Two cylinders lie side by side in an aluminium body, and a cast cover closes their supply end. Design the seal between the two flat faces. Positions are from the centre of the body's lower edge, Y across and Z up.

- Bores at Y ±15.25, Z 16, opening to 18.8 across at the face.
- Air passages 3 across at Y ±23.5, Z 30. Each passage carries the same air as the bore on its side; the two sides must stay apart.
- Cover screw holes, 5.5 across, at Y ±24.5, Z 4.7 and Y ±10.5, Z 31.8.
- The cover's groove will follow the seal's line. It is 1.1 deep and 1.85 wide at the mouth, with 9° of draft on each wall.
- Air at up to 1 MPa, alternating between the sides; light grease; 5 to 50 °C.
- The fitter should handle one piece.
- 12,000 are needed a year.

Since a bore and its passage share their air, one closed loop can surround both. The cord runs round the bore at a radius of 10.1 and opens into an ear of radius 3.2 round the passage. That leaves no cord between them to block the air. Two straight ties join the loops, so the fitter lays a single piece.

The cord is 1.2 wide and 1.4 high. In a groove 1.1 deep it is squeezed by 0.3, about a fifth. Its section fills some 80% of the groove, so the rubber has somewhere to go. Edges rounded to 0.5 leave a narrow crown that seals at low clamping force.

The radius of 10.1 is tight: the cord begins only 0.1 outside the bore's lead-in, but going wider would use up the wall beside the lower screws. I compression mould it in NBR, which stands the grease. The flash lies at half height, clear of both sealing faces.

The part in CadQuery (millimetres):

```python
"""Port gasket."""

import math
import cadquery as cq

bore_y = 15.25
bore_z = 16
port_y = 23.5
port_z = 30
cord_w = 1.2
cord_h = 1.4
cord_r = 0.5
gasket_r, ear_r, tie_z = 10.1, 3.2, 8.6
bores = [(side * bore_y, bore_z) for side in (-1, 1)]
ports = [(side * port_y, port_z) for side in (-1, 1)]


def stroke(a, b, width):
    """A round-ended band from one point to another."""
    return (
        cq.Workplane("XY")
        .pushPoints([((a[0] + b[0]) / 2, (a[1] + b[1]) / 2)])
        .slot2D(math.dist(a, b) + width, width, math.degrees(math.atan2(b[1] - a[1], b[0] - a[0])))
        .extrude(cord_h)
    )


def gasket_line(width):
    """A ring round each bore with an open ear round its passage, and two ties."""
    line = (
        cq.Workplane("XY")
        .pushPoints([(0, bore_z - tie_z), (0, bore_z + tie_z)])
        .rect(2 * bore_y, width)
        .extrude(cord_h)
    )
    for bore, port in zip(bores, ports):
        disc = cq.Workplane("XY").pushPoints([bore])
        line = (
            line.union(stroke(bore, port, 2 * ear_r + width))
            .union(disc.circle(gasket_r + width / 2).extrude(cord_h))
            .cut(disc.circle(gasket_r - width / 2).extrude(cord_h))
            .cut(stroke(bore, port, 2 * ear_r - width))
        )
    return line


def is_corner(edge):
    """The outline kinks only where ears and ties meet the rings."""
    c = edge.Center()
    return min(math.dist((c.x, c.y), bore) for bore in bores) < gasket_r + cord_w


seal = gasket_line(cord_w).edges("|Z").filter(is_corner).fillet(cord_w / 2)
seal = seal.faces("|Z").edges().fillet(cord_r)

result = seal
```
